Twenty-five wafer frames stand on this washable, replaceable support inside a shipping tub. Taking the middle of the tub's floor as datum, the frames are 296 mm round with flats 276 mm apart, 1.2 to 2.6 mm thick, spaced 6.35 mm and centred 140.5 high, so their lower flats hang 2.5 above the floor and must not touch it in normal use. The floor is flat to 71 on each side, then rises at 44°; from 93 out, thin ribs on it keep the frames apart. At each end wall a square catch reaches in to 91.5, with its underside 1.8 high, and ribs at 41 to each side stop the part at 91.7. Each frame presses down with up to 10 N, more in a knock. The support must centre every frame, drain static and bear alcohol and 60 °C. Yearly need: 20,000.

Each frame needs its own soft, centred seat, and the part must come out by hand. Injection moulding in static-dissipative PP forms all the springs in one piece.

Two arched leaves carry each frame, bridging the corners between floor and slopes. They are 2.3 mm thick and about 5 mm wide, with slits of 1.15 mm or more between. At 10 N a frame each leaf takes 5 / cos 29° = 5.7 N. Stiffness is estimated at 15 N/mm a frame, so the sag is 0.7 mm of the 2.5 mm available. In a knock the leaf flattens and wraps round the frame's edge, which stiffens it.

A right-angled V on each leaf centres thin and thick frames alike. Forks with 3 mm gaps steer the frame into it.

The end bars are 2 mm thick and carry a tab that goes 2.5 mm under the catch. Bowing a bar that far over its 113 mm span strains it 12 × 2.5 × 2 / 113² = 0.5%, so it can be snapped in and out repeatedly.

CAD program (CadQuery, mm):

```python
"""Bottom cushion."""

from math import atan2, cos, radians, sin, sqrt, tan
import cadquery as cq

WALL = 2.5
LOW_DRAFT = 0.5
DRAFT = 1
FRAME_D = 296
FRAME_FLATS = 276
FRAME_T = 1.2
SLOTS, PITCH = 25, 6.35
KNEE_Z = 66
FLOOR_Z = 8
KEEL_X = 131.5
FLAT_X = 71.5
RIB_LEAD, LAND = 5, 0.5  # lead-in and tip of ribs and teeth
CUSHION_Y, BAR_T, BAR_H, TAB_W, TAB_T, TAB_Y = 91.3, 2, 7.3, 12, 1.6, 94
TOOTH_T, FORK_X, FORK_H, FORK_GAP = 1.6, 88.5, 8, 3
SEAT_L, SEAT_W, SEAT_H = 5, 4.6, 1.4
LEAF_ANGLE, LEAF_R, LEAF_T, LEAF_X, LEAF_RAIL = 29, 250, 2.3, (55, 90.5), 4
FINGER_W = 5.2
FRAME_DROP = 2.5  # from the floor to the frames' lower flats
KEEL_SLOPE = atan2(KNEE_Z - FLOOR_Z + 0.5, KEEL_X - FLAT_X)
FAR = 400  # through all


def lean(height, angle=DRAFT):
    return height * tan(radians(angle))


def both_sides(half):
    """A symmetric outline from its right half."""
    return [*half, *((-x, z) for x, z in reversed(half))]


def rows(part, count):
    """Copies of a part at the slot pitch."""
    return cq.Workplane("XY").rarray(1, PITCH, 1, count).eachpoint(lambda place: part.val().moved(place))


def blade(front, side):
    """A bar, tooth, seat or slit from its front (X, Z) and side (Y, Z) outlines."""
    return (
        cq.Workplane("XZ").polyline(front).close().extrude(FAR, both=True)
        .intersect(cq.Workplane("YZ").polyline(side).close().extrude(FAR, both=True))
    )


def end_bar(front, inner_draft):
    """Ties a cushion's two sides; it bows inward until its tab snaps under the catch."""
    inner = CUSHION_Y - BAR_T
    tab = cq.Workplane("XY", origin=(0, inner + 1, 0)).box(
        TAB_W, TAB_Y - inner - 1, TAB_T, centered=(True, False, False))
    return blade(
        both_sides(front),
        [(inner, 0), (CUSHION_Y, 0), (CUSHION_Y - lean(BAR_H), BAR_H), (inner + lean(BAR_H, inner_draft), BAR_H)],
    ).union(tab)


def tooth(root, height):
    """One tooth of a comb; two of them steer a frame to its seats."""
    half = (PITCH - FORK_GAP) / 2
    return blade(both_sides([(TOOTH_T / 2, root), (TOOTH_T / 2 - lean(height - root, LOW_DRAFT), height)]),
                 both_sides([(half, root), (half - 0.2, height - RIB_LEAD), (LAND / 2, height)]))


def seat():
    """A right-angled V on a leaf, which centres a steel or a plastic frame."""
    return blade(both_sides([(SEAT_L / 2, -0.6), (SEAT_L / 2 - SEAT_H, SEAT_H)]),
                 both_sides([(SEAT_W / 2, -0.6), (SEAT_W / 2, SEAT_H), (FRAME_T / 2 + SEAT_H, SEAT_H), (FRAME_T / 2, 0)]))


def on_arc(angle, centre):
    """The place on a frame's round edge at an angle from its flat, for a frame whose middle is at that height."""
    point = (FRAME_D / 2 * sin(radians(angle)), 0, centre - FRAME_D / 2 * cos(radians(angle)))
    return cq.Location(point, (0, 1, 0), -angle)


def leaf_outlines():
    """The centre of a leaf's arch, and the outline (X, Z) of the floor and keel that its ends stand on."""
    place = on_arc(LEAF_ANGLE, FRAME_DROP + FRAME_FLATS / 2) * cq.Location((0, 0, -LEAF_R))
    x, _, z = place.toTuple()[0]
    corner = KEEL_X - (KNEE_Z - FLOOR_Z - WALL + WALL / cos(KEEL_SLOPE)) / tan(KEEL_SLOPE)
    inner, outer = LEAF_X
    return (x, z), [(corner, 0), (outer, (outer - corner) * tan(KEEL_SLOPE)), (outer, KNEE_Z), (inner, KNEE_Z), (inner, 0)]


def cradle():
    """One side of the bottom cushion: an arched leaf for each frame bridges the keel's corner.
    In a shock it wraps round the frame's edge, so that it stiffens and can't be overbent."""
    centre, keel = leaf_outlines()
    middle, slit = FRAME_DROP + FRAME_FLATS / 2, (PITCH - FINGER_W) / 2
    edge = middle - sqrt((FRAME_D / 2) ** 2 - FORK_X ** 2)
    inner, outer = LEAF_X[0] + LEAF_RAIL, LEAF_X[1] - LEAF_RAIL
    arch = cq.Workplane("XZ").center(*centre).circle(LEAF_R).circle(LEAF_R - LEAF_T).extrude(FAR, both=True)
    gap = blade([(inner, 0), (outer - lean(edge), 0), (outer, edge), (inner - lean(edge), edge)],
                both_sides([(slit, 0), (slit + lean(edge, LOW_DRAFT), edge)]))
    fork = tooth(edge - 3.5, edge + FORK_H).translate((FORK_X, 0, 0))
    rest = cq.Workplane(obj=seat().val().moved(on_arc(LEAF_ANGLE, middle)))
    return (
        cq.Workplane("XZ").polyline(keel).close().extrude(CUSHION_Y + 0.5, both=True)
        .intersect(arch)
        .cut(rows(gap, SLOTS + 1))
        .union(rows(fork, SLOTS + 1))
        .union(rows(rest, SLOTS))
    )


foot = LEAF_X[0] + 1.5
half = cradle().union(
    end_bar([(foot, 0), (foot + BAR_H / tan(radians(LEAF_ANGLE + 2)), BAR_H)], DRAFT))

result = half.union(half.rotate((0, 0, 0), (0, 0, 1), 180))
```
